The first bay of a rack power strip holds only an earth connection, and needs a cover that slides in from the end. Sizes are in mm from the front face and the bay's centre.

- Bay: 20 wide. The neighbour on each side has a 1 thick skin that may overhang this piece by up to 1; no seam may lead straight in.
- Housing: mouth 39 high, lips 1.85 thick. Behind them a groove 42 high runs back to a rail at 3.95. The rail's inner edge is 17.8 from mid-height. From 19.05 outwards the groove goes on to 5.75, and the piece should hook there to stop the walls spreading.
- Free depth behind the front: 30.
- Load: a thumb's 100 N at the middle.
- Indoor, beside mains wiring.
- Quantity: 30,000 a year.

A flat 2 mm face would fail. 100 N over the 37 span between the rails gives about 920 N·mm, and 20 x 2² / 6 = 13.3 mm³ would see 69 MPa, while ABS yields near 40. So I add three upright ribs, 1.2 thick and reaching 9 deep. They raise the section to about 68 mm³ and bring the stress to some 14 MPa with little plastic.

The piece is moulded in ABS V0. The face is 38.5 high. Tongues 41 high and 1.8 thick run in the groove, and their keys reach 5.6 deep to hook behind the rail. Their ends are chamfered 0.4 to start easily in the groove.

Since both neighbours overhang, both edges are stepped back behind the skin and run 0.9 under them. That makes the blank symmetrical. The feet of the ribs have a 0.65 radius.

CAD program (FreeCAD, mm):

```python
"""Wide blank. The first of the row laps both ways."""

import math

import FreeCAD as App
import Part
from FreeCAD import Vector

WIDE_W = 20
LAP, LAP_T, LAP_PLAY = 1, 1, 0.1
MOUTH = 39                                    # between the front lips
DRAFT = 0.5
ROOT_R = 0.4
RIB = 1.2
FACE_T = 2
FACE_H, SEAM = MOUTH - 0.5, 0.2               # face, broken edge at each seam
TONGUE_H, PLATE_T, TRAY_H = 41, 3.8, 36       # tongues behind the lips, hollow back
KEY_H = 1.8                                   # a key on each tongue hooks into the rail and ties the walls together
LEAD_IN = 0.4                                 # on the ends of tongues and keys
RIM_H, RIM_TO = 34.8, 9                       # rims that bear a thumb's 100 N
RIB_R = 0.65


def bar(side, length):
    """A bar along Y, from the (x, z) points of its right side, which the left side mirrors."""
    points = [Vector(x, -length / 2, z) for x, z in side]
    points += [Vector(-p.x, p.y, p.z) for p in reversed(points)]
    return Part.Face(Part.makePolygon(points + points[:1])).extrude(Vector(0, length, 0))


def rectangle(x, y, z, cut=0):
    """A wire at height z with half-lengths x and y, its corners cut off if asked."""
    if cut:
        corners = [(x, cut - y), (x, y - cut), (x - cut, y), (cut - x, y),
                   (-x, y - cut), (-x, cut - y), (cut - x, -y), (x - cut, -y)]
    else:
        corners = [(x, -y), (x, y), (-x, y), (-x, -y)]
    points = [Vector(px, py, z) for px, py in corners]
    return Part.makePolygon(points + points[:1])


def rounded_rectangle(x, y, z, r):
    """A wire at height z with half-lengths x and y and corner radius r."""
    arcs = [
        Part.makeCircle(r, Vector(sx * (x - r), sy * (y - r), z), Vector(0, 0, 1), 90 * i, 90 * i + 90)
        for i, (sx, sy) in enumerate([(1, 1), (-1, 1), (-1, -1), (1, -1)])
    ]
    edges = []
    for i, arc in enumerate(arcs):
        start = arcs[i - 1].Vertexes[-1].Point
        edges += [Part.makeLine(start, arc.Vertexes[0].Point), arc]
    return Part.Wire(edges)


def make_plate(face, back):
    """The face with its tongues and keys; face and back are half-widths."""
    plate = bar([(face - SEAM, 0), (face, SEAM), (face, LAP_T + LAP_PLAY),
                 (back, LAP_T + LAP_PLAY + SEAM), (back, FACE_T)], FACE_H)

    outline = Part.Face(rectangle(back, TONGUE_H / 2, FACE_T, LEAD_IN))
    tongues = bar([(back, FACE_T), (back, PLATE_T - LEAD_IN), (back - LEAD_IN, PLATE_T)], TONGUE_H)
    tongues = tongues.common(outline.extrude(Vector(0, 0, PLATE_T - FACE_T)))

    key_y = (TONGUE_H - RIB) / 2
    key_x = back - LEAD_IN
    inset = KEY_H * math.tan(math.radians(1))
    key = Part.makeLoft([
        rectangle(key_x, RIB / 2, PLATE_T, LEAD_IN),
        rectangle(key_x - inset, RIB / 2 - inset, PLATE_T + KEY_H, LEAD_IN - inset * (2 - math.sqrt(2))),
    ], True, True)
    keys = [key.translated(Vector(0, y, 0)) for y in (-key_y, key_y)]
    return plate.multiFuse([tongues] + keys)


def tray(width):
    """A hollow in the back of a module, with a radius at the foot of its walls."""
    x, y, r = width / 2, TRAY_H / 2, RIB_R + ROOT_R
    inset = (RIM_TO - FACE_T) * math.tan(math.radians(DRAFT))
    hollow = Part.makeLoft([
        rounded_rectangle(x - inset, y - inset, FACE_T, r - inset),
        rounded_rectangle(x, y, RIM_TO, r),
    ], True, True)
    foot = [e for e in hollow.Edges if e.CenterOfMass.z < FACE_T + 0.01]
    return hollow.makeFillet(RIB_R, foot)


def make_solid_blank(face, back):
    foot = PLATE_T - LEAD_IN
    inset = (RIM_TO - foot) * math.tan(math.radians(DRAFT))
    rims = Part.makeLoft([
        rectangle(back, RIM_H / 2, foot),
        rectangle(back - inset, RIM_H / 2 - inset, RIM_TO),
    ], True, True)
    return make_plate(face, back).fuse(rims)


half_face = WIDE_W / 2
half_back = LAP + WIDE_W / 2 - LAP_PLAY

# a hollow on each side of the middle rib
tray_from, tray_to = RIB / 2, half_back - RIB
hollow = tray(tray_to - tray_from)
tray_x = (tray_from + tray_to) / 2
blank = make_solid_blank(half_face, half_back)
for x in (-tray_x, tray_x):
    blank = blank.cut(hollow.translated(Vector(x, 0, 0)))

result = blank.removeSplitter()
Part.show(result)
```
